- Cools an 800 W motor by drawing air through it from behind and throwing it outward.
- Sits on the rotor shaft, on a knurled seat 10.08 mm in diameter, and turns with it at up to 16,700 rpm.
- Space: 58 mm in diameter and 15.9 mm long, between a bearing boss in front and a fixed baffle behind. The baffle has a 36 mm eye on the shaft's axis, where the air comes in.
- Warm air with some metal dust.
- 4,000 a year.

The air comes in at the middle from behind and leaves at the rim, which makes this a radial fan with its back to the bearing boss. A 2 mm disc on that side carries 18 blades that face the baffle. They start 13.5 mm from the axis, inside the 18 mm radius of the eye, and catch the air as it enters.

I make it 50 mm across and 11 mm long. That leaves 4 mm all round for air to escape and room at both ends. The rim moves at 44 m/s. The hoop stress is density times speed squared, 1,360 x 44² = 2.6 MPa, so moulded glass-filled nylon is ample.

Straight radial blades, 1.5 mm thick with 1 degree of draft, pull out of a plain two-part mould. The moulded bore is tapered, so it is reamed to 10 mm. It then presses onto the knurl, and the 15 mm hub holds the grip.

The model, in FreeCAD:

```python
"""Fan."""

import math

import FreeCAD as App
import Part
from FreeCAD import Vector

FAN_D, FAN_W, FAN_DISC, FAN_BORE, FAN_BLADES = 50, 11, 2, 10, 18


def rectangle(length, width, x, z):
    """Rectangular wire parallel to XY, centred on (x, 0, z)."""
    dx, dy = length / 2, width / 2
    return Part.makePolygon([
        Vector(x - dx, -dy, z),
        Vector(x + dx, -dy, z),
        Vector(x + dx, dy, z),
        Vector(x - dx, dy, z),
        Vector(x - dx, -dy, z),
    ])


def fan_moulding():
    disc = Part.makeCylinder(FAN_D / 2, FAN_DISC, Vector(0, 0, -FAN_DISC))
    hub = Part.makeCone(7.3, 7.5, FAN_W, Vector(0, 0, -FAN_W))
    body = disc.fuse(hub).removeSplitter()

    # each blade narrows by 1 degree per side towards its free end
    height = FAN_W - FAN_DISC
    draft = height * math.tan(math.radians(1))
    blade = Part.makeLoft(
        [
            rectangle(11, 1.5, 19, -FAN_DISC),
            rectangle(11 - 2 * draft, 1.5 - 2 * draft, 19, -FAN_W),
        ],
        True,  # solid
        True,  # ruled
    )
    blades = [
        blade.rotated(Vector(0, 0, 0), Vector(0, 0, 1), i * 360 / FAN_BLADES)
        for i in range(FAN_BLADES)
    ]
    return body.multiFuse(blades)


bore = Part.makeCylinder(FAN_BORE / 2, FAN_W + 2, Vector(0, 0, -FAN_W - 1))
result = fan_moulding().cut(bore)
Part.show(result)
```
